We need the clear pane through which an electrician sees a red or green flag inside a circuit breaker.

Measure from the case's front face. The front wall is 1.1 mm thick. Its opening is 2.5 mm high and 4.8 mm wide, and is open at one side, where the other half of the case closes against it. The moving flags stay at least 1.7 mm behind the front face over the opening's height.

The pane must not fall in or out, and must not stand proud of the face. The upper and lower edges of the opening can be moulded to suit it, up to 0.5 mm deep. It sits indoors at up to 40 °C, beside a mechanism that sees short arcs, so it must not feed a flame. There is no load beyond a fingertip. We use 800,000 a year.

The pane has to be clear, hard to ignite and held without glue. Flame-retardant polycarbonate, injection moulded, does this in one piece.

It slides in from the open side, so its section keeps one shape all along its 4.7 mm. It is 0.94 mm thick and sits 0.08 mm behind the face, which leaves at least 0.6 mm to the flags. The upper and lower edges come to a blunt V that stands out 0.28 mm at mid-thickness. These edges run in matching grooves and stop the pane from moving in or out; the other half of the case shuts the open side.

A draft of 0.5 degrees narrows the pane towards its inner end. That lets it leave the mould and helps it enter the groove. The gate is on the rear edge, away from the front face.

The pane needs play, because it has the same draft as its grooved opening. If it also had the same size and came out only 0.01 mm too large on each side, it would stick 1.1 mm short of home and keep the case from closing. So its section is 0.03 mm smaller than the groove all round, and its inner end stops 0.1 mm short of the opening's. Pushed forward, it still stays 0.02 mm behind the face.

The model, in build123d:

```python
"""Window."""

from math import radians, tan
from build123d import *

DRAFT = 0.5
FRONT = 64.5
NOSE_SEAM = 4
WINDOW_Z, WINDOW_X = (44.5, 47), -0.8
PANE_PLAY, PANE_END_PLAY = 0.03, 0.1  # to the grooved opening (PANE): all round, and at the inner end


def side(x=0, origin=(0, 0)):
    """The plane of the side outlines at x, for a piece whose origin is that point of the outline."""
    return Plane((x, origin[0], -origin[1]), x_dir=(0, -1, 0), z_dir=(-1, 0, 0))


def prism(outline, x0, x1, draft=DRAFT):
    """A side outline (points or a face) extruded from x0 to x1, narrowing by the draft."""
    wire = outline.outer_wire() if isinstance(outline, Face) else Wire.make_polygon(outline)
    end = wire.offset_2d(-abs(x1 - x0) * tan(radians(draft)), kind=Kind.INTERSECTION) if draft else wire
    return Solid.make_loft([side(x0) * wire, side(x1) * end], ruled=True)


def block(outline, x0, x1, mode=Mode.ADD, draft=DRAFT):
    add(prism(outline, x0, x1, draft), mode=mode)


PANE = [(FRONT - 0.05, WINDOW_Z[0]), (FRONT - 0.05, WINDOW_Z[1]), (FRONT - 0.55, WINDOW_Z[1] + 0.3), (FRONT - 1.05, WINDOW_Z[1]),
        (FRONT - 1.05, WINDOW_Z[0]), (FRONT - 0.55, WINDOW_Z[0] - 0.3)]

with BuildPart() as part:
    groove = Wire.make_polygon([(u - FRONT, z - WINDOW_Z[0]) for u, z in PANE])
    block(Face(groove.offset_2d(-PANE_PLAY, kind=Kind.INTERSECTION)), NOSE_SEAM, WINDOW_X + PANE_END_PLAY)

result = part.part
```
